- The stem passes the drive's closing force to the tip of a tritium valve, and lifts the tip by 2.4 mm. One per valve, 300 valves a year.
- Heights are from the tip's shoulder, z = 0, with the valve shut.
- Tip: 12 mm shoulder, with a 5.98 mm shank reaching up to z = 6. Its weld must close off the shank from the gas.
- Bellows: 316L, 16.5 mm outside, 11 mm bore, wall of three 0.08 mm plies. Its lower end is welded to the stem at z = 1.5. Gas lies outside it, air inside.
- Two bushes of 8.00 mm bore guide the stem, from z = 25.2 to 34.2 and from 37.2 to 46.2.
- The drive's claw hooks on from the side. Its lip, z = 47.5 to 49.9, has a 5.5 mm slot; the pocket above is 8.5 mm wide and ends at z = 52.5.
- The drive may be turned at any time and must not twist the bellows.
- Closing force 1.25 kN; gas from vacuum to 10 bar; bake at 120 °C.

A screwed coupling would wind up the bellows when the drive turns. The stem therefore ends in a round button, 2.5 mm thick, above a 5 mm waist. It turns freely in the claw and has 0.1 mm of lash. The button's top slopes away from a 5 mm flat, which keeps the push near the axis.

The waist is the weakest section: 1250 N/19.6 mm² = 64 MPa. It starts at z = 47, above the upper bush, so the bushes always bear on the full 7.95 mm shaft.

At the foot, a 10 mm boss leaves 2 mm of wall round the tip's shank, where the shaft's own diameter would leave 1 mm. It clears the bellows by 0.5 mm. The socket is 7 mm deep for a 6 mm shank, so the tip seats on its shoulder.

The bellows is only 0.24 mm thick. Its weld needs a thin partner, hence a 0.4 mm lip standing out from a 14 mm root.

The stem is turned from 316L, the same metal as the bellows, and electropolished before welding.

The part in OpenSCAD (millimetres):

```openscad
// Stem.

$fn = 96;

FIT = 0.05;  // play of sliding and centring fits, off the shaft
DRILL_POINT = 140;
TIP_SHANK_D = 6;
TIP_SHANK_L = 6;
STEM_D = 8;
STEM_L = 52.5;
FOOT_T = 1.5;
STEM_BOSS_D = 10;
STEM_BOSS_H = 13;
STEM_BOSS_CHAMFER = 0.5;
// the stem ends in a button that turns and floats in the plunger's claw
BUTTON_T = 2.5;
BUTTON_CROWN = 0.3;
WAIST_D = 5;
WAIST_L = 3;
BELLOWS_D = 16.5;
LIP_T = 0.4;
LIP_ROOT = 14;

eps = 0.01;

// (diameter, z) points of the turned outside, from below
STEM_OUT = [
    [LIP_ROOT, 0],
    [LIP_ROOT, FOOT_T - LIP_T],
    [BELLOWS_D, FOOT_T - LIP_T],
    [BELLOWS_D, FOOT_T],
    [STEM_BOSS_D, FOOT_T],
    [STEM_BOSS_D, STEM_BOSS_H - STEM_BOSS_CHAMFER],
    [STEM_BOSS_D - 2 * STEM_BOSS_CHAMFER, STEM_BOSS_H],
    [STEM_D - FIT, STEM_BOSS_H],
    [STEM_D - FIT, STEM_L - BUTTON_CROWN],
    [WAIST_D, STEM_L]
];

// The height of a drill's point.
function point(d, angle = DRILL_POINT) = d / 2 / tan(angle / 2);

// The solid between an outline and its axis.
module turned(points)
    rotate_extrude()
        polygon(concat(
            [[0, points[0][1]]],
            [for (p = points) [p[0] / 2, p[1]]],
            [[0, points[len(points) - 1][1]]]
        ));

// A groove or ring.
module band(d0, d1, z, width)
    rotate_extrude()
        translate([min(d0, d1) / 2, z])
            square([abs(d1 - d0) / 2, width]);

// A drilled hole that runs from z = 0 along +z.
module drilled(d, depth, angle = DRILL_POINT)
    turned([[d, -eps], [d, depth], [0, depth + point(d, angle)]]);

module stem()
    difference() {
        turned(STEM_OUT);
        band(WAIST_D, STEM_D, STEM_L - BUTTON_T - WAIST_L, WAIST_L);
        drilled(TIP_SHANK_D, TIP_SHANK_L + 1);
    }

stem();
```
